- Keeps thirty-five 10 mm balls evenly spaced on a 135 mm circle in a slow, greased angular contact bearing.
- The fitter must be able to lift cage and balls as one row.
- Height 0 is the balls' plane, with up pointing away from the reducer's discs.
- Inner steel: radius 62.5 from height -6 to 0, then rising along the raceway to a rib of radius 66.5 at height 5.
- Outer steel: radius 67.5 below height -5, then opening along the raceway to radius 72.5 at height 0 and above.
- Discs move below height -6.5.
- The balls bear inward-up and outward-down at 40°; those paths must stay free.
- The cage carries only its own drag and the balls' push.
- 16,000 a year.

The free space between the raceways runs from low inside to high outside, so the cage is a cone: 8 mm wide, 12 mm high, with its small rim toward the discs. It keeps about 1 mm from the steel at both rims and 0.5 mm from the discs.

Loads are small and the balls must snap in, which suits a moulded plastic; 16,000 a year pay for the tool. I choose PA6-GF30.

The pockets are 10.3 mm spheres in a band 3.6 mm thick, so their mouths close in on the ball and hold it. The outer mouth is opened toward both rims, and only the lips of the two bars spring past the ball. The bars are about 1.8 mm wide.

Each pocket is opened upward inside and downward outside, so a two-plate mould draws without slides. The halves meet inside the pocket on a face leaning 5°, which lets them shut without scraping.

The model, in CadQuery:

```python
"""Ball cage. A cone with snap pockets: spheres, each opened up inside and down outside so that a two-plate mould draws; z = 0 at the balls."""

import math

import cadquery as cq

BALLS = 35
BALL_CIRCLE = 135
CAGE_WIDTH, CAGE_HEIGHT, CAGE_RIM, CAGE_BAND = 8, 12, 2.5, 7  # the last: the height of the band along the axis
POCKET_D = 10.3  # a sphere, whose mouths in the band are narrower than the ball
MOUTH_D, MOUTH_WIDTH = 10.2, 9.2  # the outer mouth is opened at both rims, so that only the lips of the two bars spring past the ball
POCKET_LEAN = 5  # of the steps in each pocket, where the mould's halves shut on each other
CAGE_SLOPE = (CAGE_HEIGHT - CAGE_BAND) / (CAGE_WIDTH - 2 * CAGE_RIM)  # rise of the band for each mm outward
POCKET_WAY = cq.Vector(-CAGE_SLOPE, 0, 1).normalized()  # square to the band


def cage_section():
    """Corners (r, z) of the cage's band, from the small rim's inner edge round by the underside."""
    r, w, h = BALL_CIRCLE / 2, CAGE_WIDTH / 2, CAGE_HEIGHT / 2
    knee = w * CAGE_SLOPE - CAGE_BAND / 2
    return [(r - w, -h), (r - w + CAGE_RIM, -h), (r + w, knee), (r + w, h), (r + w - CAGE_RIM, h), (r - w, -knee)]


r = POCKET_D / 2
outside = (
    cq.Workplane("XY")
    .box(4 * CAGE_HEIGHT, 4 * CAGE_HEIGHT, 4 * CAGE_HEIGHT, centered=(False, True, True))
    .rotate((0, 0, 0), (0, 1, 0), POCKET_LEAN)
)
inner_half = (
    cq.Workplane("YZ")
    .moveTo(r, 0)
    .lineTo(r, CAGE_HEIGHT)
    .lineTo(0, CAGE_HEIGHT)
    .lineTo(0, -r)
    .threePointArc((r * math.sqrt(0.5), -r * math.sqrt(0.5)), (r, 0))
    .close()
    .revolve(360, (0, 0), (0, 1))
    .cut(outside)
)

mouth_plane = cq.Plane(origin=(0, 0, 0), xDir=(0, 1, 0), normal=POCKET_WAY * -1)
mouth = (
    cq.Workplane(mouth_plane)
    .circle(MOUTH_D / 2)
    .extrude(CAGE_BAND / 2)
    .intersect(cq.Workplane(mouth_plane).rect(MOUTH_WIDTH, POCKET_D).extrude(CAGE_BAND / 2))
)
pocket = inner_half.union(inner_half.rotate((0, 0, 0), (0, 1, 0), 180)).union(mouth)

pockets = (
    cq.Workplane("XY")
    .polarArray(BALL_CIRCLE / 2, 0, 360, BALLS)
    .eachpoint(lambda loc: pocket.val().moved(loc))
)
cage = cq.Workplane("XZ").polyline(cage_section()).close().revolve(360, (0, 0), (0, 1)).cut(pockets)

result = cage
```
